A small quadcopter has two horizontal plates with its flight boards hung between them. This part holds the plates apart at four places.

- Facing surfaces of the plates: 23 mm apart.
- Upper plate 4 mm thick, lower plate 2 mm, each with 3.2 mm holes at the corners of a 24 x 58 mm rectangle.
- M3 screws enter from both sides. They reach 5.5 mm past the upper plate and 6 mm past the lower one.
- Room round each hole's axis: 8 mm diameter.
- Load: a 30 N sideways knock between the plates, taken by one piece alone in the worst case.
- Battery leads are tied round one of the four, so the outside must not cut a cable tie.
- Indoor use in fog. Twenty a year.

The part is a spacer with a thread at each end, so I turn it from 6061-T6 bar and anodise it against the fog. Its length is the 23 mm plate distance.

A 6 mm round body leaves 1.5 mm of wall round an M3 thread. With 30 N at one end and the other end fixed, the threaded section sees 30 x 23 / 19.9 = 35 MPa, far below the alloy's yield of about 270 MPa.

A 2.5 mm core hole runs right through, and each end is threaded 8 mm deep. The screws reach at most 6 mm, so they never bottom before the plates are clamped. Both thread mouths are countersunk to 3.4 mm to lead the screw in. The outer edges have 0.3 mm chamfers. A round, smooth body also suits the cable tie.

The part in build123d (millimetres):

```python
"""Standoff."""

from build123d import *

STANDOFF_D = 6
STANDOFF_L = 23
STANDOFF_THREAD = 8
STANDOFF_CORE = 2.5
STANDOFF_MOUTH = 3.4
STANDOFF_CHAMFER = 0.3
UP = (Align.CENTER, Align.CENTER, Align.MIN)
FLIP = Rot(180, 0, 0)

with BuildPart() as standoff:
    Cylinder(STANDOFF_D / 2, STANDOFF_L, align=UP)
    chamfer(standoff.edges().filter_by(GeomType.CIRCLE), STANDOFF_CHAMFER)
    Hole(STANDOFF_CORE / 2)
    with Locations(Pos(0, 0, STANDOFF_L), FLIP):
        CounterSinkHole(3 / 2, STANDOFF_MOUTH / 2, STANDOFF_THREAD, 90)

result = standoff.part
```
